A crop auger is built on a thin tube, 160 mm outside with a 1.2 mm wall, that has to be carried by a plain 20 mm shaft through its middle. Near each end a part must centre the tube on the shaft and pass the drive: up to 45 N m at about 195 rpm when a bunch of crop jams, and possibly all of it through one end. The inside gets damp and dusty. Two go in every auger, or 800 a year.

A flat ring does both jobs, because the torque runs in its own plane. The weakest place is at the shaft, where 45,000 / (2 x 3.14 x 10² x 3) = 24 MPa of shear goes through a 3 mm plate. That is low for S235 even if one ring takes everything. At the tube the same torque is a pull of only about 570 N round the rim.

The outside is 157.4 mm, which leaves 0.1 mm all round in the tube's 157.6 mm bore. The hole is 20.2 mm, with the same 0.1 mm on the shaft. This lets the ring slide in by hand, yet holds the auger true enough while both joints are welded.

Laser cutting gives both diameters to that fit in one step, so nothing is turned. There are no lightening holes: they would save little and let wet chaff in.

CAD program (build123d, mm):

```python
"""Header auger disc."""

from functools import cache
from build123d import *

SHAFT = 20
AUGER_CORE = 160
AUGER_WALL = 1.2


def disc(d, at=(0, 0)):
    return Pos(*at) * Face(Wire.make_circle(d / 2))


def layer(plane, sketch, start, end, mode=Mode.ADD):
    """Extrudes a sketch, or a list of them, from start to end along the plane's normal."""
    faces = [plane.offset(start) * face for one in (sketch if isinstance(sketch, list) else [sketch]) for face in one.faces()]
    extrude(faces, amount=end - start, dir=plane.z_dir, mode=mode)


def upward(sketch, z0, z1, mode=Mode.ADD):
    layer(Plane.XY, sketch, z0, z1, mode)


def ring(outside, bore, at=(0, 0)):
    return disc(outside, at) - disc(bore, at)


@cache
def sleeve(outside, bore, length):
    with BuildPart() as part:
        upward(ring(outside, bore) if bore else disc(outside), 0, length)
    return part.part


@cache
def make_header_auger_disc():
    return sleeve(AUGER_CORE - 2 * AUGER_WALL - 0.2, SHAFT + 0.2, 3)


result = make_header_auger_disc()
```
